When the sprayer drone is folded, each arm rests in a hard plastic jaw on the frame's side. We need the piece between jaw and arm. It has to hold the arm during transport and keep the jaw from marking it.

Measured from the jaw's axis: the jaw's bore has a radius of 28 mm at mid-width, growing by 0.12 mm toward both edges. The jaw is 22 mm wide. Its mouth is open over 144°, and lead-in lips narrow the gap to 52 mm. The arm is a carbon tube of 50 mm diameter. It comes in sideways through the mouth, pushed by hand, and must stay put on a rough track. An arm with its motor weighs about 5 kg.

It lives outdoors, in sun and spray chemicals. 8,000 a year.

The jaw's mouth is 2 mm wider than the tube, so the jaw alone holds nothing. The liner has to do the holding, and it has to give way: rubber. EPDM stands sun and weather, and is moulded to shape.

The liner fills the space between tube and jaw, 3 mm thick, and wraps the same 216° as the jaw. Its ends then form two soft horns. Between them the opening is 2 × 25 × sin 72° = 47.6 mm, so a 50 mm tube presses each horn aside by 1.2 mm and is then held behind them. Once the arm is seated, the hard jaw doesn't touch the carbon.

The outside follows the jaw's slight taper to both edges, and the bore does the same, so the wall stays even. It is as wide as the jaw, 22 mm, and is glued in.

The part in CadQuery (millimetres):

```python
"""Clip liner. Its horns give way to the tube and then hold it."""

import math
import cadquery as cq

TUBE_D = 50
CLIP_W = 22
CLIP_MOUTH = 72
LINER_T = 3


def polar(radius, angle):
    return radius * math.cos(math.radians(angle)), radius * math.sin(math.radians(angle))


JAW_R = TUBE_D / 2 + LINER_T
JAW_DRAFT = 0.12
CLIP_OPENING = [(0, 0), polar(60, CLIP_MOUTH), (60, 0), polar(60, -CLIP_MOUTH)]

half, r = CLIP_W / 2, TUBE_D / 2
opening = cq.Workplane("XY").polyline(CLIP_OPENING).close().extrude(CLIP_W, both=True)

result = (
    cq.Workplane("XZ")
    .polyline([
        (r, 0),
        (r + JAW_DRAFT, half),
        (JAW_R + JAW_DRAFT, half),
        (JAW_R, 0),
        (JAW_R + JAW_DRAFT, -half),
        (r + JAW_DRAFT, -half),
    ])
    .close()
    .revolve(360, (0, 0), (0, 1))
    .cut(opening)
)
```
